At the tip of each drone arm, two side walls, 28 mm apart, hold an upper and a lower motor mount. All walls should be alike; we need 360 a year. Datum: x along the tube from the arm's root, z up from the tube's axis, in mm. The rotors' axis is at x = 400.

Tube clamps sit at x = 326 and 346. Each has an ear 8 long, 10 high and 1.9 proud on the axis, an M4 bolt at z = -15.2, and its top at z = 14. The motor mounts are 2 mm sheets centred on z = 13 and -17, with tabs 10 long at x = 364, 386 and 409. An M4 bolt closes the end at (414, -11.5).

Each motor lifts 20 N and twists with 0.5 N m. Two speed controllers, 28 x 13, must shed their heat through one wall, centred at x = 371, z = 5 and -9. The other wall comes off for repairs.

Heat and load both point to metal: a wall that is also the controllers' heat sink saves a separate one. I take 2 mm 7075-T6, routed and anodised. The bending is slight, since 40 N acting 54 mm beyond the outer clamp gives only 2.2 N m for two walls.

Six slots take the motor mounts' tabs, with about 2.1 mm of metal left beyond them. This sets the wall's height at 36.4 mm. The area under the controllers stays free of holes, so both lie flat, with just under 0.5 mm to the slots.

The clamps' ears sit in square slots with relieved corners and carry the lift. Toward the arm the wall is cut back to the clamps' top, and a short tongue reaches down round the inner clamp's bolt. The three M4 bolts are all that holds the removable wall, so it lifts off its tabs once they are out.

CAD program (FreeCAD, mm):

```python
"""Pod side, drawn flat: x along the tube from the arm's root, y up from the tube's axis (z in the brief), and the wall's thickness along z."""

import FreeCAD as App
import Part
from FreeCAD import Vector

PLATE = 2
TAB = 10
SLOT_PLAY = 0.1
RELIEF = 1.8  # cutter relief in the corners of square slots
M4_CLEAR = 4.4
SIDES = (-1, 1)
CLAMP_T = 8
CLAMP_TOP = 14
CLAMP_EAR = 10
POD_CLAMPS = (326, 346)
PINCH_Z = -15.2
POD_FROM, POD_TO, POD_MID, POD_HALF = 316, 421, -2, 16
POD_TABS = (364, 386, 409)
POD_BOLT = (414, -11.5)


def line(a, b):
    return Part.LineSegment(Vector(*a), Vector(*b)).toShape()


def arc(a, b, c):
    return Part.Arc(Vector(*a), Vector(*b), Vector(*c)).toShape()


def prism(edges):
    return Part.Face(Part.Wire(edges)).extrude(Vector(0, 0, PLATE))


def outline(points, radius):
    """A polygon with rounded corners."""
    points = [Vector(x, y, 0) for x, y in points]
    body = Part.Face(Part.makePolygon(points + points[:1])).extrude(Vector(0, 0, PLATE))
    return body.makeFillet(radius, [e for e in body.Edges if e.BoundBox.ZLength > PLATE / 2])


def holes(points, d):
    return [Part.makeCylinder(d / 2, PLATE, Vector(x, y, 0)) for x, y in points]


def slots(points):
    """Slots that take the tabs of another plate."""
    a, r = (TAB - 0.3) / 2, (PLATE + SLOT_PLAY) / 2
    return [prism([
        line((x - a, y - r), (x + a, y - r)),
        arc((x + a, y - r), (x + a + r, y), (x + a, y + r)),
        line((x + a, y + r), (x - a, y + r)),
        arc((x - a, y + r), (x - a - r, y), (x - a, y - r)),
    ]) for x, y in points]


def square_slots(points, w, h):
    """Slots with flat ends, for tabs of w by h that carry load."""
    a, b, r = (w + SLOT_PLAY) / 2, (h + SLOT_PLAY) / 2, RELIEF / 2
    return [prism([
        line((x + a, y - b), (x + a, y + b)),
        arc((x + a, y + b), (x + a - r, y + b + r), (x + a - RELIEF, y + b)),
        line((x + a - RELIEF, y + b), (x - a + RELIEF, y + b)),
        arc((x - a + RELIEF, y + b), (x - a + r, y + b + r), (x - a, y + b)),
        line((x - a, y + b), (x - a, y - b)),
        arc((x - a, y - b), (x - a + r, y - b - r), (x - a + RELIEF, y - b)),
        line((x - a + RELIEF, y - b), (x + a - RELIEF, y - b)),
        arc((x + a - RELIEF, y - b), (x + a - r, y - b - r), (x + a, y - b)),
    ]) for x, y in points]


def clamp_seats(stations):
    """For each tube clamp, the slot for its ear and the hole for its pinch bolt."""
    return (square_slots([(x, 0) for x in stations], CLAMP_T, CLAMP_EAR)
            + holes([(x, PINCH_Z) for x in stations], M4_CLEAR))


low, high = POD_MID - POD_HALF - 2.2, POD_MID + POD_HALF + 2.2
plate = outline([(POD_FROM, -12), (POD_FROM + 4, -13), (POD_FROM + 4, low), (332, low), (333, -12), (339, -12), (340, low), (POD_TO, low), (POD_TO, high),
                 (340, high), (336, CLAMP_TOP), (POD_FROM, CLAMP_TOP)], 1.5)
cuts = clamp_seats(POD_CLAMPS)
cuts += slots([(x, POD_MID + s * (POD_HALF - PLATE / 2)) for x in POD_TABS for s in SIDES])
cuts += holes([POD_BOLT], M4_CLEAR)

result = plate.cut(cuts)
Part.show(result)
```
